- Dark glossy panel round the lens in the face of a drone's camera.
- Datum: the camera's tilt axis, seen from its own front; x sideways, z up; mm.
- Recess: corners (−5, 2.6), (−8.2, −5.2), (−6, −8.2), (10.1, −8.2) and (10.1, 2.6), rounded by 0.6 to 1.2, plus 0.1 of room all round. Its floor is 11 ahead of the axis, and the bezel round it is 1.1 high.
- The lens barrel, 4.6 across, comes through the floor at (4.3, −1.0) and ends 0.7 above it. Its picture must not be tinted or cut off.
- The camera tilts down close to the floor: nothing may reach more than 16 from the axis.
- It meets fingers, dust and grass. 60,000 a year.

Tinted acrylic from a polished mould gives a deep gloss without paint. But a tint would spoil the picture, so the lens looks through an open hole. At 4.8 mm the hole leaves 0.1 round the barrel, and its edge has a small chamfer.

The panel fills the recess and is 1.15 mm thick, so it ends almost level with the bezel. A flat sheet would look like a sticker. I add a rim 0.5 mm high and 0.8 wide, from which facets fall to a flat area round the lens. The rim's outside slopes by 30 degrees, so it has no sharp edge to chip.

The highest point is 12.65 mm ahead of the axis. At the lower edge that is about 15 mm from the axis, inside the limit of 16. The lens ends about half a millimetre below the panel's surface, so a fingertip or the ground meets the acrylic first.

The model, in CadQuery:

```python
"""Camera window, drawn lying on its back. x and y are the brief's x and z; z = 0 is the recess's floor, 11 ahead of the tilt axis, and z points forward."""

import math
import cadquery as cq

WALL = 1.1
WINDOW = [(-5.0, 2.6, 0.6), (-8.2, -5.2, 1), (-6.0, -8.2, 0.8), (10.1, -8.2, 1), (10.1, 2.6, 1.2)]
WINDOW_DISH, WINDOW_RIM = [(1.9, 1.6), (1.5, -2.8), (2.2, -3.7), (7, -3.7), (7, 1.6)], (0.8, 0.5)  # facets fall to the lens; the rim's width and height
LENS_AT = (4.3, -1.0)
LENS_D = 4.8


def slope(angle):
    return math.tan(math.radians(angle))


def sketch(corners, z=0, inset=0):
    """The outline at height z, with its sides moved in by inset."""
    points = [cq.Vector(c[0], c[1], z) for c in corners]
    bends = []
    for k, (point, corner) in enumerate(zip(points, corners)):
        come, go = (point - points[k - 1]).normalized(), (points[(k + 1) % len(points)] - point).normalized()
        turn = math.atan2(come.cross(go).z, come.dot(go))
        inward = (go - come).normalized()
        point = point + inward * (inset / math.cos(turn / 2))
        r = corner[2] - inset if corner[2:] else 0
        reach, rise = r * math.tan(turn / 2), r / math.cos(turn / 2) - r
        bends.append((r, point - come * reach, point + inward * rise, point + go * reach))
    edges = []
    for (r, start, middle, end), following in zip(bends, bends[1:] + bends[:1]):
        if r:
            edges.append(cq.Edge.makeThreePointArc(start, middle, end))
        edges.append(cq.Edge.makeLine(end, following[1]))
    return cq.Wire.assembleEdges(edges)


floor, (wide, high) = WALL + 0.05, WINDOW_RIM
rim = cq.Solid.makeLoft([sketch(WINDOW, floor), sketch(WINDOW, floor + high, high * slope(30))], True)
dish = cq.Solid.makeLoft([sketch([corner[:2] for corner in WINDOW], floor + high, wide), sketch(WINDOW_DISH, floor)], True)

window = (
    cq.Workplane("XY")
    .newObject([sketch(WINDOW)])
    .toPending()
    .extrude(floor)
    .union(cq.Workplane(obj=rim))
    .cut(cq.Workplane(obj=dish))
    .copyWorkplane(cq.Workplane("XY", origin=(0, 0, floor)))
    .pushPoints([LENS_AT])
    .cskHole(LENS_D, LENS_D + 2 * 0.15, 90)
)

result = window
```
